Design the front frame of a gel camera cabinet to IEC 61010-1, 1,000 a year. Taking x from the middle, y back from the dark chamber's front and z from the bench, it presses into a foam strip 8 mm thick, 6 mm proud, along x ±208, z 145 to 545, closing to ±178 at 645, with chamber fixings at (±228, 215), (±150, 125), (±222, 305/400/495), (±207, 588), (±115, 660) and, at y 12, (±116, 783). Its lower edge laps a base 412 mm wide, which runs from y 0 back and up to z 75. It carries a door over a 290 x 294 mm opening at (10, 446), with M4 hinge bolts at (-157, 300/400/442/542), magnets at (175, 325/495) and a 10 mm switch at (175, 420), a drawer through 388 x 84 mm at (0, 203), both with 5 mm foam backed at y -38, and a 90 x 255 mm keypad from (200, 335), turned 11.5° outward, whose plug needs a 16 x 12 mm way through at (243, 346); 35 N may push the open door 355 mm from its pin.

A bowed front with recesses, bosses and seal lands all in one piece suits injection moulding. Flame-retardant ABS serves the enclosure, in walls mostly 3.5 mm thick with draft on the sides. The hollow behind the keypad's recess shifts 0.7 mm inward with the 11.5° turn, so it is set out 4.1 mm from the recess. That makes the recess's outer side 3.5 mm thick; 1.75 mm would leave only 1.2 mm over a step of about 3 mm. The mould is fed through a bar across the doorway, which is routed out.

Light is stopped at three lines. A 2.2 mm rib on the back, or beside and below the drawer the flat wall itself, sinks 2.5 mm into the chamber's strip; ten bosses round it land on the chamber's face and set that depth. Round each opening runs a bead 2 mm wide and 2.5 mm high, whose crest comes 3.5 mm from the backing of the 5 mm foam and so squeezes it by 30%.

Pushing the open door past its stop puts 35 x 355 = 12,400 N·mm into the hinge side. Seven webs behind it, 1.6 mm thick and 26 mm deep with the wall, take that at 12,400 / (7 x 1.6 x 26² / 6) = 10 MPa. Door and drawer front lie in recesses with 2.5 mm seams; the keypad's recess is 1 mm larger all round.

The model, in CadQuery:

```python
"""Bezel."""

import math
import cadquery as cq


def pairs(x, *others):
    """Places on both sides of the middle."""
    return [(side * x, other) for other in others for side in (-1, 1)]


FOAM = 5
SQUEEZE = 1.5
M3, M4, M5, PILOT = 3.4, 4.5, 5.5, 3.4  # clearance holes; pilot of a 4.2 tapping screw
PLINTH_X = 206
PLINTH_TOP = 75
COLLAR = ((208, 145, 16), (208, 545, 16), (178, 645, 16))  # the bezel's light seal on the housing
LUG_X = 116
LUG_Z = 783
WALL, DRAFT, SEAM_DRAFT, GAP = 3.5, 2.5, 1, 2.5
RIM_Y, JAMB_Y, POCKET_Y = 12, -32, -7  # the bezel's rim, and the floors behind door and drawer front
SPIRE_RIM = ((RIM_Y, 800), (-20, 980))  # (y, z): the rim leans forward along the spire
BOW_X = 320  # rows of a bowed face: z, y in the middle, y at BOW_X
FACE_BOW = ((40, -20, 4), (150, -56, -24), (260, -73, -31), (400, -79, -31), (520, -72, -26), (630, -58, -17), (750, -38, -2), (880, -23, 8), (980, -14, 14))
SPINE_BOW = ((150, -74, -20), (260, -90, -36), (400, -97, -43), (630, -80, -26), (800, -57, -3), (980, -40, 14))
FIELDS = {"face": (FACE_BOW, 0, 11), "cheek": (FACE_BOW, 5, 7), "pad": (FACE_BOW, 9, 9), "spine": (SPINE_BOW, 0, 8)}  # bow, lift, edge radius
DOOR_TOP, DRAWER_BOTTOM, SEAM_Z, SEAM_R, DROOP_X = 626, 108, 260, 12000, 190
DOOR_Y = JAMB_Y - 3
DOORWAY, DRAWER_WAY = (10, 446, 290, 294), (0, 203, 388, 84)  # middle x, z, width, height
BEAD, BEAD_OUT, BEAD_H = 2, 3, 2.5  # a bead round each opening sinks into foam
BOSS_D, RIB = 8.4, 2.2
BEZEL_SCREWS = pairs(228, 215) + pairs(150, 125)
COLLAR_SCREWS = pairs(222, 305, 400, 495) + pairs(207, 588) + pairs(115, 660)  # from inside, they draw the housing onto the collar's seal
COLLAR_BOSS = 10
COLLAR_PILOT = 4.7
HINGE_AT = (-170, -56)
HINGE_Z = (350, 492)
HINGE_HOLE_X = 13
FIXED_PITCH = 100
HINGE_BOLTS = [(HINGE_AT[0] + HINGE_HOLE_X, z + side * FIXED_PITCH / 2) for z in HINGE_Z for side in (-1, 1)]
WEB, JAMB_WEBS = 1.6, (288, 312, 388, 421, 454, 530, 554)  # webs carry a push against the hinges' stop
DOOR_MAGNETS, DOOR_SWITCH = [(175, 325), (175, 495)], (175, 420)
KEY_PLACE = (
    cq.Location((200, -62.5, 335), (1, 0, 0), 90)
    * cq.Location((0, 0, 0), (0, 1, 0), 11.5)
    * cq.Location((0, 0, 0), (1, 0, 0), -2.9)
)
KEYPAD = ((-1.5, 0, 3), (59, 0, 3), (73, 85, 60), (11, 255, 3), (-16.5, 253, 3), (0.5, 165, 300))
KEY_PLUG = (44, 11)
KEY_PLUG_ROOM = (16, 12)


def upright(y):
    """A sketch plane across the product at depth y: (x, z), facing the user."""
    return cq.Plane.named("XZ", origin=(0, y, 0))


def holes(plane, points, d, depth):
    """Round holes that reach depth to both sides of a plane."""
    return cq.Workplane(plane).pushPoints(points).circle(d / 2).extrude(depth, both=True)


def rounded(corners, both=False):
    """A polygon from corners (x, y, radius); both: with their mirror images."""
    corners = [*corners, *[(-x, y, r) for x, y, r in corners[::-1] if both]]
    face = cq.Face.makeFromWires(cq.Wire.makePolygon([c[:2] for c in corners], close=True))
    for x, y, r in corners:
        if r:
            corner = min(face.Vertices(), key=lambda v: math.hypot(v.X - x, v.Y - y))
            face = face.fillet2D(r, [corner])
    return face


def grown(face, by):
    return cq.Face.makeFromWires(face.outerWire().offset2D(by, "intersection")[0]) if by else face


def frame(x, z, width, height, out=0, radius=6):
    """A rounded rectangle, grown by out."""
    return rounded([(x + a * (width / 2 + out), z + b * (height / 2 + out), radius + out) for a, b in ((-1, -1), (1, -1), (1, 1), (-1, 1))])


def prism(face, y, draft, length=115, grow=0):
    """A face, grown all round, set upright at y and drawn forward; a positive draft narrows it."""
    face = grown(face, grow - min(0, length * math.tan(math.radians(draft))))
    solid = cq.Solid.extrudeLinear(face, face.normalAt() * length, abs(draft))
    if solid.Center().z < 0:
        solid = solid.mirror("XY")
    if draft < 0:
        solid = solid.mirror("XY", (0, 0, length / 2))
    return solid.moved(cq.Location(upright(y)))


def lines(*points):
    """Straight edges from point to point."""
    return cq.Wire.makePolygon(points).Edges()


def outline(name):
    """The outline of a field, or the seam round drawer front or door; (x, z) of the right half, mirrored."""
    arc = cq.Edge.makeTangentArc
    radii, crest = [], None  # crest: z in the middle of an arched first edge
    if name == "face":
        at, radii = [(226, 69), (281, 317), (272, 480), (206, 635), (40, 910)], [16, 30, 30, 60, 16]
        side = [*lines(*at[:4]), cq.Workplane().moveTo(*at[3]).radiusArc(at[4], -1300).val()]
    elif name == "cheek":
        at, radii, crest = [(294, 316), (307, 420), (217, 635)], [11, 170, 11], 338
        side = lines(*at)
    elif name == "pad":
        at, radii, waist = [(58, 210), (66, 150), (181, 150), (103, 754)], [6, 24, 28, 14], (194, 440)
        side = [*lines(*at[:3]), arc(waist, (0, -1), at[2]), arc(waist, (0, 1), at[3])]
    elif name == "spine":
        at, radii, waist, crest = [(71, 186), (39, 964)], [15, 15], (84, 490), 194
        side = [arc(waist, (0, -1), at[0]), arc(waist, (0, 1), at[1])]
    elif name == "drawer":
        crest, turn = SEAM_Z, DROOP_X / SEAM_R
        at = [(SEAM_R * math.sin(turn), crest - SEAM_R * (1 - math.cos(turn))), (285, DRAWER_BOTTOM)]
        droop = arc(at[0], (math.cos(turn), -math.sin(turn)), (285, 225))
        side = [droop, *lines((285, 225), at[1])]
    else:
        crest, turn, radius = SEAM_Z + GAP, math.radians(4), SEAM_R + GAP
        x = radius * math.sin(turn)
        at = [(x, crest - radius * (1 - math.cos(turn))), (x, DOOR_TOP)]
        side = lines(*at)

    (x, z), (end_x, end_z) = at[0], at[-1]
    if crest is None:
        first = cq.Edge.makeLine((-x, z), (x, z))
    else:
        first = cq.Edge.makeThreePointArc((-x, z), (0, crest), (x, z))
    last = cq.Edge.makeLine((end_x, end_z), (-end_x, end_z))
    mirrored = [edge.mirror("YZ") for edge in side[::-1]]
    face = cq.Face.makeFromWires(cq.Wire.assembleEdges([first, *side, last, *mirrored]))
    for (x, z), r in zip(at, radii):
        face = face.fillet2D(r, [v for v in face.Vertices() if math.hypot(abs(v.X) - x, v.Y - z) < 0.01])
    return face


def bow(rows, lift):
    """All that lies behind a bowed face, moved forward by lift."""
    sections = [
        cq.Workplane("XY", origin=(0, 0, z))
        .bezier([(-BOW_X, side - lift), (0, 2 * middle - side - lift), (BOW_X, side - lift)])
        .lineTo(BOW_X, 60)
        .lineTo(-BOW_X, 60)
        .close()
        .val()
        for z, middle, side in rows
    ]
    return cq.Workplane(obj=cq.Solid.makeLoft(sections))


def field(name, inset):
    """One raised field with its rounded edge; with an inset, the room behind it."""
    rows, lift, radius = FIELDS[name]
    body = cq.Workplane(obj=prism(outline(name), RIM_Y, DRAFT, grow=-inset)).intersect(bow(rows, lift - inset))
    front = max(body.faces("%BSPLINE").vals(), key=lambda f: f.Area())
    return body.newObject([front]).edges().fillet(radius - inset)


def fields(names, inset):
    first, *others = [field(name, inset).val() for name in names.split()]
    return cq.Workplane(obj=first.fuse(*others).clean())


def door_outline():
    """The door at its rear edge."""
    pad = grown(outline("pad"), (DOOR_Y - RIM_Y) * math.tan(math.radians(DRAFT)))
    return pad.intersect(outline("door")).Faces()[0]


def bosses(points, y, d=BOSS_D, pilot=PILOT):
    """Screw bosses from y forward to the wall."""
    pilots = cq.Workplane(upright(y)).pushPoints(points).circle(pilot / 2).extrude(75, taper=0.5)
    return cq.Workplane(upright(y)).pushPoints(points).circle(d / 2).extrude(75, taper=-0.5).cut(pilots)


def webs(left, right, levels, y):
    """Level webs from y forward to the wall."""
    return cq.Compound.makeCompound(
        [prism(frame((left + right) / 2, z, right - left, WEB, radius=0.5), y, -0.5, 75) for z in levels]
    )


def drawer_jamb(out):
    """The land round the drawer's way; it runs up into the door's jamb."""
    x, z, width, height = DRAWER_WAY
    return frame(x, z + 60, width, height + 120, 10 + out)


def bezel_body(inset):
    """The front, less the recesses for door, drawer front and keypad."""
    pocket = cq.Workplane(obj=prism(outline("drawer"), POCKET_Y + inset, -SEAM_DRAFT, grow=GAP + inset)).cut(
        prism(drawer_jamb(-inset), RIM_Y, SEAM_DRAFT, RIM_Y - JAMB_Y - inset)
    )
    keypad = cq.Solid.makeLoft(
        [
            grown(rounded(KEYPAD), out + 1.17 * inset)  # the keypad's turn takes 0.7 mm off the outer side
            .moved(cq.Location((0, -ahead, 0)) * KEY_PLACE * cq.Location((0, 0, -inset)))
            .outerWire()
            for ahead, out in ((0, 1), (20, 2))
        ]
    )
    return (
        fields("face cheek pad spine", inset)
        .cut(prism(door_outline(), JAMB_Y + inset, -SEAM_DRAFT, grow=GAP + inset))
        .cut(pocket)
        .cut(keypad)
    )


def collar():
    return rounded(COLLAR, both=True)


def behind_rim():
    """All that lies behind the bezel's rim."""
    return (
        cq.Workplane("YZ")
        .polyline([(RIM_Y, 0), (100, 0), (100, 1050), (SPIRE_RIM[1][0], 1050), *SPIRE_RIM[::-1]])
        .close()
        .extrude(400, both=True)
    )


def bezel_forms():
    """The bezel's outside, and the room in it."""
    outside = bezel_body(0)
    for opening in (DOORWAY, DRAWER_WAY):
        bead = cq.Workplane(obj=prism(frame(*opening, BEAD_OUT + BEAD), JAMB_Y, 0, BEAD_H)).cut(
            prism(frame(*opening, BEAD_OUT), JAMB_Y, 0, BEAD_H)
        )
        outside = outside.union(bead)

    seal = cq.Workplane(obj=prism(collar(), SQUEEZE - FOAM, -0.5, grow=RIB / 2)).cut(
        prism(collar(), SQUEEZE - FOAM, 0.5, grow=-RIB / 2)
    )
    seats = cq.Workplane(upright(0)).pushPoints(BEZEL_SCREWS).circle(4.5).extrude(WALL + 1, taper=-DRAFT)
    room = (
        bezel_body(WALL)
        .cut(seal)
        .cut(bosses(pairs(LUG_X, LUG_Z), RIM_Y))
        .cut(bosses(COLLAR_SCREWS, 0, COLLAR_BOSS, COLLAR_PILOT))
        .cut(webs(-COLLAR[0][0], -140, JAMB_WEBS, -6))
        .cut(seats)
    )
    for opening in (DOORWAY, DRAWER_WAY):
        room = room.union(prism(frame(*opening), JAMB_Y + WALL, DRAFT, WALL + 1))
    room = room.union(prism(frame(0, PLINTH_TOP - 10, 2 * PLINTH_X + 6, 24, radius=1), RIM_Y, 3, RIM_Y + 1.5))
    room = room.union(holes(upright(POCKET_Y), BEZEL_SCREWS, M5, 8))
    for points, d in ((HINGE_BOLTS, M4), (DOOR_MAGNETS, M3), ([DOOR_SWITCH], 10.2)):
        room = room.union(holes(upright(JAMB_Y), points, d, WALL + 1))
    x, y, z = (KEY_PLACE * cq.Location((*KEY_PLUG, 0))).toTuple()[0]
    room = room.union(prism(frame(x, z, *KEY_PLUG_ROOM, radius=2), y + 9, DRAFT, 14))
    return outside, room


outside, room = bezel_forms()
result = outside.cut(room).cut(behind_rim())
```
